- What it does: joins the upright post of a cargo case to the two rim profiles at its mouth, and guards that corner.
- Datum: the outer corner at the lid's seam; depths count down from there.
- Post: an angle with 20 mm legs and a 6 mm outside radius. Rivet on each face 13 mm from the corner, 19 mm down.
- Rims: start 20.4 mm from the corner and are 12 mm deep, flush with the post. Rivet on each face 26 mm from the corner, 7 mm down.
- All rivets are 3 mm.
- The lid closes on the seam, so nothing may rise above it. The nearest fitting starts 36 mm from the corner.
- Load: up to 260 N, from rim to post, if the bonded wall gives no help.
- 1,200 a year.

Post and rims only butt against each other, so this piece has to bridge them from outside. It is a shell 2 mm thick that wraps the corner. Each side reaches 32 mm along the case, past the rim's rivet and 4 mm short of the nearest fitting, and 25 mm down, past the post's rivet.

Nylon takes knocks without a lasting dent. With 260 N on one rivet, the hole bears 260 / (3 x 2) = 43 MPa. That is high for nylon, and the 13 mm between the two rivets' lines adds to it, so the proof load needs a test.

The outside corner has an 8 mm radius. Inside it is 5.5, slightly under the post's 6, so the shell seats on the flats. The top is cut flat at the seam; the lower corners are bevelled and rounded so that they don't catch.

It is injection-moulded. The holes face two ways, which would need slides in the mould, so they are drilled in a jig.

CAD program (build123d, mm):

```python
"""Rim corner."""

from build123d import *

RIVET_HOLE = 3.2
CASE_D = 230
CASE_H = 220
PROFILE_R = 6
CORNER_T = 2
CORNER_L = 32
CORNER_H = 25
POST_RIVET = (13, 19)
RIM_RIVET = (26, 7)


def rounded(points, radius):
    with BuildSketch() as outline:
        Polygon(*points, align=None)
        fillet(outline.vertices(), radius)
    return outline.sketch


def through_both_faces(spots):
    """Places of holes or rivets (from the corner, height) on the faces y = 0 and x = 0 of a corner."""
    return [place for s, z in spots for place in (Pos(s, 0, z) * Rot(90, 0, 0), Pos(0, s, z) * Rot(0, -90, 0))]


def corner_block(grown, low, high, round_end):
    """The case's corner at the origin, grown outward. Its upright edge is round, and so are two more if round_end is one of its heights."""
    with BuildPart() as block:
        with Locations((-grown, -grown, low)):
            Box(CASE_D, CASE_D, high - low, align=Align.MIN)
        edges = [e for e in block.edges() if e.distance_to((-grown, -grown, round_end)) < 1e-6]
        fillet(edges, PROFILE_R + grown if grown else PROFILE_R - 0.5)
    return block.part


def moulded_corner(outside, inside, side, plan):
    """The shell between two corner blocks, cut to one outline on both faces and to its plan."""
    with BuildPart() as corner:
        add(outside)
        add(inside, mode=Mode.SUBTRACT)
        for outline in (Plane.XZ * side, Plane.YZ * side, plan):
            extrude(outline, CASE_D, both=True, mode=Mode.INTERSECT)
    return corner.part


def corner_plan(length, width):
    return rounded([(-10, -10), (length, -10), (length, width), (width, length), (-10, length)], 4)


RIM_CORNER_HOLES = through_both_faces([(POST_RIVET[0], -POST_RIVET[1]), (RIM_RIVET[0], -RIM_RIVET[1])])


def rim_corner_blank():
    """z = 0 is the seam."""
    outside = corner_block(CORNER_T, -CASE_H, CASE_H, 0)
    with BuildSketch() as side:
        Polygon((-10, 0), (-10, -CORNER_H), (CORNER_L - 8, -CORNER_H), (CORNER_L, 8 - CORNER_H), (CORNER_L, 0), align=None)
        fillet([v for v in side.vertices() if v.X > 0 > v.Y], 4)
    return moulded_corner(outside, corner_block(0, -CASE_H, CASE_H, 0), side.sketch, corner_plan(CORNER_L + 5, CORNER_L)), outside


blank = rim_corner_blank()[0]
holes = RIM_CORNER_HOLES

with BuildPart() as corner:
    add(blank)
    with Locations(holes):
        Hole(RIVET_HOLE / 2, CORNER_T + 1)

result = corner.part
```
